Each tooth of a twelve-tooth servo stator carries one coil, four in series for each phase. Design its winding. The tooth points along x from the motor's axis; z starts at the middle of the stack.

- The drive gives 12 A continuous and 50 A for 3 s.
- Wanted: about 50 V between phases per 1,000 rpm, which takes 30 turns.
- Insulated tooth: 10.5 mm wide, its end caps rounded at 2.25 mm radius and topping out at z ±37.25.
- Beside the yoke each end cap has an outer cheek, x 53 to 54.4 mm, which reaches z ±47.5. The rear one carries the link board with the solder holes, and has a slot for the first tail at y -6.15, open from z 35 up and 2.2 mm wide at its floor.
- Room along the tooth: x 30.5 to 53 mm, less 0.25 mm of liner at each end. Sideways it ends at the planes 15° either side of the tooth, less 0.3 mm for the liner, or 0.6 mm up to x 35.5, where the liner's flaps lap.
- Both ends are soldered at z 49.5 mm in 2 mm holes, at (53.65, -6.15) and (51.13, 10.83).
- 72,000 a year.

The room is a wedge, wide at the yoke, and the winding should fill it. Round copper wire of 1.7 mm, 1.76 mm with enamel, goes on in four nested layers of 11, 10, 5 and 4 turns. The two short layers lie only near the yoke, where the wedge is wide.

The wire has 2.27 mm² of copper. At 12 A that is 5.3 A/mm². At 50 A it is 22 A/mm², which heats the copper by about 3 K a second, so 3 s is harmless.

The tooth turns in the winder's spindle and serves as the mandrel, so the coil is never handled loose. Along the slot the wires run straight and, all but the last turn, nest in the valleys below. The last turn lies over an empty place in the third layer and may settle into it, up to 1.7 mm from where it is drawn, so its tail is set to the place of its hole before the link board goes on. They move on by a pitch only in the bends at the rear end, where each layer stands 0.5 mm higher to cross the one beneath.

The first tail steps out 1.8 mm toward the yoke, clear of the later turns. Both tails end 1 mm beyond the solder face.

CAD program (build123d, mm):

```python
"""Coil. Round enamelled wire, wound on the insulated tooth in four nested layers; both tails run on to the link board."""

from math import cos, radians, sin, tan
from build123d import *

STACK_AT = 50
LEAD = 0.5  # a bend that shifts less than this along the tooth is drawn as a plain arc
SHEET = 0.5
SHEETS = 128
STACK_L = SHEET * SHEETS
TOOTH_W = 10
YOKE_FACE = 53
LINER_T = 0.25
LINER_CUFF = 3
OUTER_CHEEK_H = 15.5
NOSE_R = 2
WIRE_D = 1.76
WIRE_PITCH = 1.8
CROSSING, SWING = 0.5, 1.1  # each layer stands higher where it crosses the one below
LAYERS = (range(0, 22, 2), range(19, 0, -2), range(2, 12, 2), (7, 5, 3, 0.8))  # 30 turns, in half pitches from the yoke. Between two phases, over eight coils: 52 V at 1000 rpm, 0.33 ohm
JOG, JOG_FROM, JOG_TO, JOG_R = 1.8, 1.5, 4.5, 4  # the first tail steps out into a slot of the cheek
BOARD_AT = STACK_AT + STACK_L + OUTER_CHEEK_H  # the link board, in which the tails are soldered, rests on the outer cheeks of the end caps
BOARD_T = 2
BOARD_TOP = BOARD_AT + BOARD_T


def slope(angle):
    return tan(radians(angle))


LINER_L = STACK_L + 2 * LINER_CUFF
COIL_START, COIL_SIDE, COIL_R = YOKE_FACE - LINER_T - WIRE_PITCH / 2, TOOTH_W / 2 + LINER_T + WIRE_PITCH / 2, NOSE_R + LINER_T + WIRE_PITCH / 2
CORNER_Y, CORNER_Z, LAYER_STEP = TOOTH_W / 2 - NOSE_R, LINER_L / 2, WIRE_PITCH * cos(radians(30))
TURNS = [(COIL_START - k * WIRE_PITCH / 2, layer) for layer, places in enumerate(LAYERS) for k in places]
TAIL_END = BOARD_TOP + 1 - STACK_AT - STACK_L / 2
FIRST_TAIL, LAST_TAIL = (COIL_START + JOG, -COIL_SIDE), (TURNS[-1][0], COIL_SIDE + TURNS[-1][1] * LAYER_STEP)
FIRST_RUN = [(*FIRST_TAIL, TAIL_END), (*FIRST_TAIL, CORNER_Z + JOG_TO), (COIL_START, -COIL_SIDE, CORNER_Z + JOG_FROM), (COIL_START, -COIL_SIDE, CORNER_Z)]


def coil_bends():
    """Each bend as (start, heading, end, heading, radius). The wire moves on by a pitch in the two rear bends, and swings out there to climb a layer."""
    corners = [(*FIRST_RUN[-1], 0)]
    for (x, layer), (next_x, next_layer) in zip(TURNS, TURNS[1:] + TURNS[-1:]):
        r, next_r = [COIL_R + n * LAYER_STEP for n in (layer, next_layer)]
        middle = (x + next_x) / 2 if next_layer == layer else x + SWING * (-1) ** next_layer
        corners += [(x, -CORNER_Y - r, -CORNER_Z - r, r), (x, CORNER_Y + r, -CORNER_Z - r, r), (middle, CORNER_Y + r, CORNER_Z + r + layer * CROSSING, r),
                    (next_x, -CORNER_Y - next_r, CORNER_Z + next_r + next_layer * CROSSING, (2 * r + next_r) / 3)]
    corners[-2:] = [(*LAST_TAIL, TAIL_END, 0)]
    bends = []
    for before, (x, y, z, r), after in zip(corners, corners[1:], corners[2:]):
        into, out = Vector(0, y - before[1], z - before[2]).normalized(), Vector(0, after[1] - y, after[2] - z).normalized()
        reach = r * slope(into.get_angle(out) / 2)
        bends.append((Vector(before[0], y, z) - into * reach, into, Vector(x, y, z) + out * reach, out, r))
    return bends


with BuildPart() as coil:
    with BuildLine() as path:
        FilletPolyline(*FIRST_RUN, radius=JOG_R)
        last = FIRST_RUN[-1]
        for start, into, end, out, r in coil_bends():
            shift, angle, inward = end.X - start.X, into.get_angle(out), Vector(0, -into.Z, into.Y)
            if abs(shift) < LEAD:
                Line(last, start)
                last = TangentArc(start, end, tangent=into) @ 1
            else:  # a piece of a helix, eased into the straights
                helix = [start + (into * sin(radians(angle * t)) + inward * (1 - cos(radians(angle * t)))) * r + Vector(shift * t, 0, 0) for t in (0.25, 0.5, 0.75)]
                Line(last, start - into * r / 5)
                last = Spline(start - into * r / 5, *helix, end + out * r / 5, tangents=(into, out), tangent_scalars=(1, 1)) @ 1
        Line(last, (*LAST_TAIL, TAIL_END))
    with BuildSketch(Plane(FIRST_RUN[0])):
        Circle(WIRE_D / 2)
    sweep(path=path.wire())

result = coil.part
```
